We need the decorative front of the docking station's tower. It hides the dust-bag door and some screws, and the owner takes it off by hand every couple of months. It lies in a recess 6 mm deep and about 151 mm high, centred 249 mm above the floor. The recess runs across the flat front and round both vertical corners, whose outer radius is 66 mm, and ends 60 mm behind the front plane. The tower is 336 mm wide there. Four magnets of 6 × 3 mm sit in the recess, 137 mm either side of the middle, at heights of 205 and 293 mm; their faces look forward, 16 mm behind the front plane. The bag door comes to within 4 mm of the outer surface, and the heads of two of the screws to within 3.6 mm. The band should look ribbed and metallic. Indoor use, 200,000 a year.

The band has to follow the tower's surface, clear the bag door and come off without a tool. ABS, injection moulded and painted, gives the metallic look.

The wall is 2.5 mm, which leaves 1.5 mm to the door and 1.1 mm to the screw heads. At 149 to 150 mm high, the band has about 0.9 mm of gap along each edge. It ends 46 mm behind the front plane, so 14 mm of the recess stays open at each end for a finger.

That end also suits the mould. The band turns through only 72° of each corner, so its outer face still leans 18° to the pull and needs no slide. The 51 V-shaped grooves are 0.8 mm deep at 7.1 mm pitch. Round the corners their front flanks lie flatter, so that they release in the same direction.

Four bosses on the back carry magnets of 6 × 3 mm, flush with the tower's. About 1 mm of wall remains in front of each at its outer edge. With a floor that is flat all over, the seat would leave about 4.5 mm at its inner edge, for the face is round. That is nearly twice the band's wall, and could show as a sink mark in the metallic paint. So the inner half of each seat's floor is cored, up to 2.2 mm deep, until 2.5 mm of wall is left. The magnet rests on the outer half and on a rib 1.2 mm thick, about half the wall, which is kept across the coring.

The model, in CadQuery:

```python
"""Front band, in its place on the dock: the floor is at z = 0, the dock's back at y = 0 and the tower's front plane at y = -260."""

import math
import cadquery as cq

DRAFT = 0.6  # degrees
LEAN = math.tan(math.radians(DRAFT))
GAP = 0.3  # between shells
MAGNET_D, MAGNET_H = 6.0, 3.0
GLUED = 0.1
DOCK_W = 340.0
DOCK_H = 590.5
TOWER_D, FRONT_R, SEAM_Y = 260.0, 66.0, -66.0
LID_T = 3.0
SHELL_H = DOCK_H - LID_T - GAP
BAND_Z = (174.0, 324.0)
BAND_END = -214.0
BAND_R = 14.0
BAND_T = 2.5
GROOVES, GROOVE_PITCH, GROOVE_W, GROOVE_DEEP, GROOVE_MARGIN = 51, 7.1, 1.5, 0.8, 6.0
BAY_Z = 160.0
BAND_MAGNETS, BAND_MAGNET_Y = [(s * 137.0, z) for s in (-1, 1) for z in (205.0, 293.0)], -244.0
SEAT_RIB = 1.2  # thickness of the rib under each magnet, where its seat is cored


def step(point, length, angle):
    return (point[0] + length * math.cos(math.radians(angle)), point[1] + length * math.sin(math.radians(angle)))


def half_width(y, inset=0):
    return DOCK_W / 2 - inset - LEAN * abs(y - SEAM_Y)  # the tower is widest at SEAM_Y, where its shell meets the back cover; the sides lean inward from there


def band(end, grow, radius):
    """The grooved band's side view, from in front of the dock back to end."""
    low, high, rise = BAND_Z[0] - grow, BAND_Z[1] + grow, LEAN * (end + 280)
    return (
        cq.Workplane("YZ")
        .polyline([(-280, low - rise / 2), (end, low + rise / 2), (end, high - rise / 2), (-280, high + rise / 2)])
        .close()
        .extrude(DOCK_W, both=True)
        .edges("|X and >Y")
        .fillet(radius)
    )


def tower(inset):
    """The tower in front of its seam."""
    front = inset - TOWER_D
    x_front, x_seam = half_width(front, inset), half_width(SEAM_Y, inset)
    return (
        cq.Workplane("XY", origin=(0, 0, BAY_Z))
        .polyline([(x_front, front), (x_seam, SEAM_Y), (-x_seam, SEAM_Y), (-x_front, front)])
        .close()
        .extrude(SHELL_H - BAY_Z)
        .edges("|Z and <Y")
        .fillet(FRONT_R - inset)
    )


def panel_groove(distance):
    """One groove, at that distance along the face from the middle; round the corners its front flank lies flatter."""
    straight = half_width(FRONT_R - TOWER_D) - FRONT_R
    angle = math.degrees(max(abs(distance) - straight, 0) / FRONT_R)
    x, y = step((min(abs(distance), straight), -TOWER_D + FRONT_R), FRONT_R, angle - 90)
    flank = max(GROOVE_W / 2, GROOVE_DEEP * math.tan(math.radians(angle + 2)))
    margin = GROOVE_MARGIN + 4 * (angle > 60)
    groove = (
        cq.Workplane(cq.Plane((x, y, BAND_Z[0] + margin), (*step((0, 0), 1, angle), 0), (0, 0, 1)))
        .polyline([(0, GROOVE_DEEP), (-1.5 * flank, -GROOVE_DEEP / 2), (0.75 * GROOVE_W, -GROOVE_DEEP / 2)])
        .close()
        .extrude(BAND_Z[1] - BAND_Z[0] - 2 * margin)
    )
    return groove.mirror("YZ") if distance < 0 else groove


body = tower(0).cut(tower(BAND_T)).intersect(band(BAND_END, -0.2, BAND_R))
grooves = [panel_groove(GROOVE_PITCH * (k - GROOVES // 2)).val() for k in range(GROOVES)]
body = body.cut(cq.Compound.makeCompound(grooves))

magnets_zx = [(z, x) for x, z in BAND_MAGNETS]
posts = (
    cq.Workplane("ZX", origin=(0, -TOWER_D, 0))
    .pushPoints(magnets_zx)
    .circle(9.6 / 2)
    .extrude(BAND_MAGNET_Y + TOWER_D, taper=DRAFT)
    .intersect(tower(1.2))
)
pockets = (
    cq.Workplane("XZ", origin=(0, BAND_MAGNET_Y, 0))
    .pushPoints(BAND_MAGNETS)
    .circle((MAGNET_D + GLUED) / 2)
    .extrude(MAGNET_H)
)
body = body.union(posts).cut(pockets)

# the inner half of each seat's floor is cored down to the band's wall, but for a rib on which the magnet rests
seat = BAND_MAGNET_Y - MAGNET_H
ribs = (
    cq.Workplane("ZX", origin=(0, seat - MAGNET_H, 0))
    .pushPoints(magnets_zx)
    .rect(SEAT_RIB, 8)
    .extrude(2 * MAGNET_H, taper=DRAFT)
)
cores = (
    cq.Workplane("XZ", origin=(0, seat, 0))
    .pushPoints(BAND_MAGNETS)
    .circle((MAGNET_D + GLUED) / 2)
    .extrude(seat + TOWER_D, taper=DRAFT)
    .intersect(tower(BAND_T))
    .cut(ribs)
)

result = body.cut(cores)
```
